Inside the vehicle's dry electronics tube, 154 mm bore, two circuit boards need a carrier. One is a control board, the other a motor drive board that makes electrical noise, so they should be screened from each other.

Both boards are 120 x 220 mm and stand on 8 mm press-in standoffs that need 4.2 mm holes. Their hole patterns are 110 x 210 mm and 110 x 186 mm, both centred 180 mm from the end cap's inner face.

The carrier bolts to that cap with two M4 screws, 30 mm apart and 14 mm below the tube's axis. The cap's inner face is the floor of a round recess 134 mm across, whose rim stands 6 mm proud of it. At 320 mm from the cap it meets a plastic guide ring with two M4 bolts, 100 mm apart and also 14 mm below the axis. Allow 1 kg for loaded boards, at 3 g when the vehicle is lifted. Twenty a year.

One flat sheet on the tube's axis holds a board on each face and screens one from the other. It is 2 mm 5052, which folds without cracking; laser cutting and folding need no tooling for twenty a year.

A plain sheet 132 mm wide would sag about 2 mm under 30 N spread over 320 mm. Folding both long edges down 12 mm makes it some 24 times stiffer, so the sag falls below 0.1 mm. The folded edges still clear the bore by about 10 mm.

At the cap end a 50 mm wide foot folds down 22 mm for the two screws. At the far end two 20 mm ears do the same for the guide ring, and leave the middle open for wires between the boards. The side flanges stop 8 mm short of each end, so the folds never meet in a corner. At the cap this also keeps them 2 mm short of the rim, which they would otherwise foul: their lower edges reach 67.1 mm from the axis, and the rim begins at 67 mm.

The part in CadQuery (millimetres):

```python
"""Board tray. Lies about z = 0 and runs aft from its foot on y = 0 to two ears for the guide; it screens the control board from the drives."""

import cadquery as cq

clearance_of = {2: 2.4, 3: 3.4, 4: 4.5, 5: 5.5, 6: 6.6, 8: 9, 10: 11}
tray_t, tray_w, tray_length, tray_foot_w, tray_foot_h, tray_screw = 2, 132, 320, 50, 22, (15, 14)
tray_flange = 12
tray_ear_x = 50
tray_ear_w = 20
tray_relief = 8
board_y = 180
board_pitch = {"control": (110, 210), "drive": (110, 186)}


def folded(plane, origin, face, far, depth, width, thickness, radius):
    """Folded sheet: a leg with its outside on face, hanging to depth, and a flat about z = 0 that runs to far."""
    way = 1 if far > face else -1
    top, outer = thickness / 2, radius + thickness
    bend = face + way * outer
    return (
        cq.Workplane(plane, origin=origin)
        .moveTo(face, -depth)
        .lineTo(face, top - outer)
        .tangentArcPoint((bend, top), relative=False)
        .lineTo(far, top)
        .lineTo(far, top - thickness)
        .lineTo(bend, top - thickness)
        .tangentArcPoint((face + way * thickness, top - outer), relative=False)
        .lineTo(face + way * thickness, -depth)
        .close()
        .extrude(width / 2, both=True)
    )


# Tray with a flange down each side
part = None
for side in (-tray_w / 2, tray_w / 2):
    half = folded("XZ", (0, tray_length / 2, 0), side, 0, tray_flange, tray_length - 2 * tray_relief, tray_t, tray_t)
    part = half if part is None else part.union(half)

# Foot and ears
part = part.union(folded("YZ", (0, 0, 0), 0, board_y, tray_foot_h, tray_foot_w, tray_t, tray_t))
for x in (-tray_ear_x, tray_ear_x):
    part = part.union(folded("YZ", (x, 0, 0), tray_length, board_y, tray_foot_h, tray_ear_w, tray_t, tray_t))

# Board holes
for pitch in board_pitch.values():
    part = part.cut(
        cq.Workplane("XY", origin=(0, board_y, 0))
        .rarray(*pitch, 2, 2)
        .circle(4.2 / 2)
        .extrude(tray_t, both=True)
    )

# Screw holes in the foot and the ears
for y, x in ((tray_t / 2, tray_screw[0]), (tray_length - tray_t / 2, tray_ear_x)):
    part = part.cut(
        cq.Workplane("XZ", origin=(0, y, 0))
        .pushPoints([(-x, -tray_screw[1]), (x, -tray_screw[1])])
        .circle(clearance_of[4] / 2)
        .extrude(tray_t, both=True)
    )

result = part
```
